Two of these carry a servo motor's magnets, end to end on one shaft, and close the magnetic path behind them.
- Datum: shaft axis, with the key's middle at 90°.
- Shaft seat 36.02 mm, js5; key 10 mm wide, standing 3 mm out of the shaft.
- Together they fill 75 mm of length.
- Each carries eight arc magnets of 34 mm inner radius, 37.3 mm long and 1.5 mm thick at their edges. They are glued on and need even spacing, 1.8 mm from edge to edge.
- The two rows of magnets must sit 7.5° apart to cancel cogging, and both pieces must come from one pattern.
- Load: 10.8 N m each at peak, at up to 3000 rpm.
- Quantity: 40,000 a year.

Steady flux passes through the core, so it needs no laminations. A solid ring of pressed and sintered steel carries the flux and comes out with its ribs and keyway formed.

It is 68 mm across and 37.5 mm long. Eight ribs, 1.6 mm wide and 1 mm high, space the magnets while the glue sets and stay below their 1.5 mm edges.

The pole pattern is turned 3.75° from the keyway. When the second core goes on end for end, its poles lie 3.75° the other way, which gives the 7.5° between the rows from one press tool.

The bore is finished to 36 mm for 0.02 mm of interference. Sintered steel is weak in tension and the key takes the torque, so a harder press would only add hoop stress. The keyway's corners have a 1 mm radius for the same reason.

The model, in FreeCAD:

```python
"""Rotor core."""

import FreeCAD as App
import Part
from FreeCAD import Vector

LEAD, EDGE = 0.5, 0.3  # lead-in chamfer, broken edge
PLAY = 0.1  # of a small part in its pocket
STACK_L = 75
POLES, ROW_OFFSET = 8, 7.5
CORE_D, CORE_BORE, CORE_RIB_W, CORE_RIB_H = 68, 36, 1.6, 1
CORE_KEY = (10, 8, 70, 5)  # DIN 6885 A: width, height, length, depth in the shaft
CORE_KEYWAY_TOP, CORE_KEYWAY_R = 3.3, 1  # DIN 6885 depth in the hub; the key's chamfer clears the radius
ROW_L = STACK_L / 2
AXIS = Vector(0, 0, 1)


def section(corners):
    """Half the section of a round piece, through (diameter, z)."""
    points = [Vector(0, d / 2, z) for d, z in corners]
    return Part.Face(Part.makePolygon(points + points[:1]))


def rounded_bar(width, depth, radius, corner):
    """An upright bar as long as the core, with its long edges rounded."""
    bar = Part.makeBox(width, depth, ROW_L, corner)
    return bar.makeFillet(radius, [e for e in bar.Edges if abs(e.Length - ROW_L) < 1e-6])


POLE_ANGLES = [90 + ROW_OFFSET / 2 + 360 / POLES * k for k in range(POLES)]  # half the offset from the keyway: the second core goes on end for end
CORE_LEAD = [(CORE_BORE + 2 * LEAD, 0), (CORE_BORE, LEAD)]


def core_body():
    rib = rounded_bar(2 * CORE_RIB_H, CORE_RIB_W, EDGE, Vector(CORE_D / 2 - CORE_RIB_H, -CORE_RIB_W / 2, 0))
    ribs = [rib.rotated(Vector(), AXIS, 360 / POLES * k) for k in range(POLES)]
    body = Part.makeCylinder(CORE_D / 2, ROW_L).multiFuse(ribs).removeSplitter()
    return body.rotated(Vector(), AXIS, POLE_ANGLES[0] + 180 / POLES)


def core_hole():
    profile = section([(0, 0), *CORE_LEAD, *[(d, ROW_L - z) for d, z in CORE_LEAD[::-1]], (0, ROW_L)])
    bore = profile.revolve(Vector(), AXIS, 360)
    width = CORE_KEY[0] + PLAY
    keyway = rounded_bar(width, CORE_BORE / 2 + CORE_KEYWAY_TOP, CORE_KEYWAY_R, Vector(-width / 2, 0, 0))
    return bore, keyway


def make_rotor_core():
    core = core_body()
    for hole in core_hole():
        core = core.cut(hole)
    return core


result = make_rotor_core()
Part.show(result)
```
